Over the front upper part of a robotic mower's left drive wheel sits a guard that covers the inner part of the tyre. From the rear axle, with x forward, y left and z up from the ground, the tyre has its axis at z 110, a radius of 110 mm, and runs from y 181 to 234; the guard stands on the sloping top of the flank cover, about 180 mm high there, through which two 4.2 x 22 thread-forming screws rise at (70, 160) and (82, 161.8) from seats at 172 and 170.5. A branch that catches it can push it back with 130 N; it is in sun and mud all season, and 20,000 are needed a year.

Mud on the tyre needs room, so the arch follows a circle of its own and its inner lip stays 14 to 16 mm from the lugs. It reaches out to about y 216 and covers 35 of the tyre's 53 mm.

All support must come from inboard of the tyre. A hollow pylon stands there, its walls about 2 mm thick at the foot and up to about 3 mm under the skin, and its foot is cut to the flank cover's surface, so it sits without rocking. It runs from x 19 to 97, while the screws lie towards its front. A push of 130 N on top, about 60 mm above the foot, tips it about the rear edge, 51 and 63 mm from the screws: 130 x 60 / 114 = 68 N in each.

The push also twists it. A branch catches the arch over the tyre, about 38 mm outboard of the screws, and turns it with 130 x 38 = 4940 N mm. The screws stand 12 mm apart, so alone they would take 410 N sideways each, in bosses that stand free for about 30 mm: 410 x 30 / 69 = 178 MPa, where ASA bears about 45. But the twist drives the rear of the foot inboard, up the flank cover, which slopes at 49° under the pylon's outer wall. About 56 mm behind the screws, the slope holds the twist with 4940 / 56 = 88 N. That lifts the foot with 88 / tan 49° = 76 N, while the push on top presses its rear edge down with 2 x 68 = 136 N. If the branch catches the arch lower down, the screws hold the foot, 14 and 26 mm from its front edge, with at most 76 x 77 / 40 = 146 N each. Each boss is left with 44 N sideways and 65 N backwards, together 78 N: 78 x 30 / 69 = 34 MPa.

ASA suits the sun. The skin is 3 mm thick, with a lip 6 mm deep round its edge for stiffness.

The model, in build123d:

```python
"""Left arch."""

import math
from functools import cache
from build123d import *

WALL = 3
DRAFT = 1.5
PIN_DRAFT = 0.6
BOSS_D = 8.5
PILOT_D = 3.3
FAR = 600
SEAM_Z = 196
SHELF_Z = 178
SHELL_REAR = -95
SHELL_TOP = [(-130, 163), (-55, 163), (95, 192), (155, 212), (183, SEAM_Z), (400, SEAM_Z)]
SHELL_SECTION_HALF = [(109, 225), (162, 181, 30), (175, 166, 30), (188, 147, 25), (191, 134, 25), (192.5, 60)]
SHELL_HALF = [(SHELL_REAR - 2, 124, 10), (-68, 174.5, 10), (128, 174.5, 10), (148, 197, 6), (300, 197, 60), (400, 174)]
GATE_BOSS_AT = (171, 60)
DOCK_X = 249
DOCK_Z = 154
DOCK_FACE = 189
DOCK_L = 118
DOCK_H = 22
HOOD_EDGE_HALF = [(0, 181), (133, 181), (140, 173, 6), (160, 165, 10), (288, 165, 4), (305, 143, 1), (279, 44, 8), (278, 0)]
REAR_SCREWS_HALF, REAR_TOWER_Z = [(-70, 36), (112, 85)], 174
ARCH_R, ARCH_CENTRE_Z, ARCH_LIP = 137, 103, 6
ARCH_PLAN = [(-9, 179, 5), (17, 157, 8), (72, 147, 25), (98, 157, 6), (93, 205, 5), (50, 215, 60), (-9, 216, 5)]
PYLON_PLAN = [(19, 158.5, 3), (72, 148.5, 7), (96.8, 158.3, 5), (95.8, 171, 3), (19, 171, 3)]
ARCH_SCREWS = [(70, 160), (82, 161.8)]


def mirrored(half):
    """A whole plan from its left half."""
    return [*half, *[(x, -y, *rest) for x, y, *rest in reversed(half) if y]]


def rectangle(x, y, size, r=0):
    return [(x + i * size[0] / 2, y + j * size[1] / 2, r) for i, j in ((-1, -1), (1, -1), (1, 1), (-1, 1))]


def inset(corners, d):
    """The corners of the outline that runs d further in."""
    spots = [Vector(c[0], c[1]) for c in corners]
    hand = math.copysign(1, sum(a.cross(b).Z for a, b in zip(spots, spots[1:] + spots[:1])))
    moved = []
    for before, spot, after, corner in zip(spots[-1:] + spots, spots, spots[1:] + spots[:1], corners):
        u, v = (spot - before).normalized(), (after - spot).normalized()
        new = spot + Vector(-u.Y - v.Y, u.X + v.X) * (hand * d / (1 + u.dot(v)))
        r = corner[2] if len(corner) > 2 else 0
        moved.append((new.X, new.Y, r and max(r - math.copysign(1, hand * u.cross(v).Z) * d, 0.4)))
    return moved


def outline(corners, d=0):
    """A closed wire of lines and corner arcs."""
    corners = inset(corners, d)
    spots, runs = [Vector(x, y) for x, y, _ in corners], []
    for before, spot, after, (_, _, r) in zip(spots[-1:] + spots, spots, spots[1:] + spots[:1], corners):
        u, v = (before - spot).normalized(), (after - spot).normalized()
        half = math.radians(u.get_angle(v)) / 2
        reach = r and min(r / math.tan(half), 0.49 * (before - spot).length, 0.49 * (after - spot).length)
        runs.append([spot + u * reach, spot + (u + v).normalized() * reach * (1 - math.sin(half)) / math.cos(half), spot + v * reach] if r else [spot])
    edges = []
    for run, following in zip(runs, runs[1:] + runs[:1]):
        edges += [Edge.make_three_point_arc(*run)] if len(run) > 1 else []
        edges.append(Edge.make_line(run[-1], following[0]))
    return Wire(edges)


def pad(corners, start, end, d=0, draft=DRAFT, plane=Plane.XY):
    """The outline, d further in, drawn from start to end; it narrows toward the end by the draft."""
    first, way, lean = plane.offset(start) * outline(corners, d), plane.z_dir * (end - start), abs(end - start) * math.tan(math.radians(draft))
    if any(0 < edge.radius < abs(lean) + 0.2 for edge in first.edges().filter_by(GeomType.CIRCLE)):
        return Solid.make_loft([first, plane.offset(end) * outline(corners, d + lean)], ruled=True)
    solid = Solid.extrude(Face(first), way)
    return solid.draft(solid.faces().filter_by(lambda f: abs(f.normal_at().dot(plane.z_dir)) < 0.5), Plane(plane.offset(start).origin, z_dir=way), draft) if draft else solid


def across(corners, d=0, y0=-FAR, y1=FAR, draft=0):
    """A side profile (x, z), drawn across the mower."""
    return pad(corners, -y0, -y1, d, draft, Plane.XZ)


def below(line, d=0, y0=-FAR, y1=FAR):
    """All that lies under a line of the side view."""
    return across([*line, (line[-1][0], -FAR), (line[0][0], -FAR)], d, y0, y1)


def peg(x, y, start, end, d, draft=PIN_DRAFT, plane=Plane.XY):
    """A round boss or hole, d across at its start; a positive draft narrows it toward the end."""
    base, length = Plane(plane.from_local_coords((x, y, start)), z_dir=plane.z_dir * math.copysign(1, end - start)), abs(end - start)
    if not draft:
        return Solid.make_cylinder(d / 2, length, base)
    return Solid.make_cone(d / 2, d / 2 - length * math.tan(math.radians(draft)), length, base)


def boss(x, y, face, root, d=BOSS_D, plane=Plane.XY):
    """A screw boss, d across at its face and wider toward its root."""
    return peg(x, y, face, root, d, -PIN_DRAFT, plane)


def hole(x, y, start, end, d=PILOT_D, plane=Plane.XY):
    return peg(x, y, start, end, d, 0, plane)


def cored(x, y, mouth, floor, d=PILOT_D, plane=Plane.XY):
    """A deep hole that a drafted pin forms; it is d across 8 mm down."""
    return peg(x, y, mouth, floor, d + 0.15, 0.55, plane)


@cache
def shell_body(d=0):
    section = [*SHELL_SECTION_HALF, *[(-y, z, *r) for y, z, *r in reversed(SHELL_SECTION_HALF)]]
    recess = mirrored([(x - 1, y) for x, y, *_ in HOOD_EDGE_HALF[:3:-1]] + [(287, 230), (FAR, 230)])
    with BuildPart() as body:
        add(pad(mirrored(SHELL_HALF), 70, 230, d))
        add(pad(section, -FAR, FAR, d, 0, Plane.YZ), mode=Mode.INTERSECT)
        add(pad(rectangle(DOCK_X, -DOCK_FACE + 20, (DOCK_L + 4, 41.6), 4), 124, DOCK_Z + DOCK_H / 2 + 1.5 - d, d))  # a seat on the right flank
        add(below(SHELL_TOP, d), mode=Mode.INTERSECT)
        add(pad(recess, 230, SHELF_Z - d, -d - 1), mode=Mode.SUBTRACT)  # a shelf at the front
        add([boss(x, y, REAR_TOWER_Z - d, 155, 15.5 - 2 * d) for x, y in mirrored(REAR_SCREWS_HALF[:1])])
        add(boss(*GATE_BOSS_AT, SHELL_TOP[3][1] - d, SEAM_Z - 5, 10 - 2 * d))
    return body.part


def arch_drum(d=0):
    return hole(0, ARCH_CENTRE_Z, -FAR, FAR, 2 * (ARCH_R - d), Plane.XZ)


@cache
def make_left_arch():
    with BuildPart() as arch:
        add(pad(ARCH_PLAN, 245, 185, -0.5, 1) & arch_drum())
        chamfer(arch.faces().filter_by(GeomType.CYLINDER).sort_by(SortBy.AREA)[-1].edges(), 1.2)
        add(pad(ARCH_PLAN, 185, 245, 2, 1) & arch_drum(WALL), mode=Mode.SUBTRACT)
        add(arch_drum(ARCH_LIP), mode=Mode.SUBTRACT)
        add(pad(PYLON_PLAN, 240, 160, 0, PIN_DRAFT) & arch_drum(2))
        add(pad(PYLON_PLAN, 160, 240, 2.5, PIN_DRAFT) & arch_drum(WALL), mode=Mode.SUBTRACT)
        add([boss(x, y, 170, 235, 8) & arch_drum(2) for x, y in ARCH_SCREWS])
        add([cored(x, y, 178, 235, PILOT_D + 0.1) & arch_drum(WALL) for x, y in ARCH_SCREWS], mode=Mode.SUBTRACT)
        add(shell_body(), mode=Mode.SUBTRACT)
    return arch.part


result = make_left_arch()
```
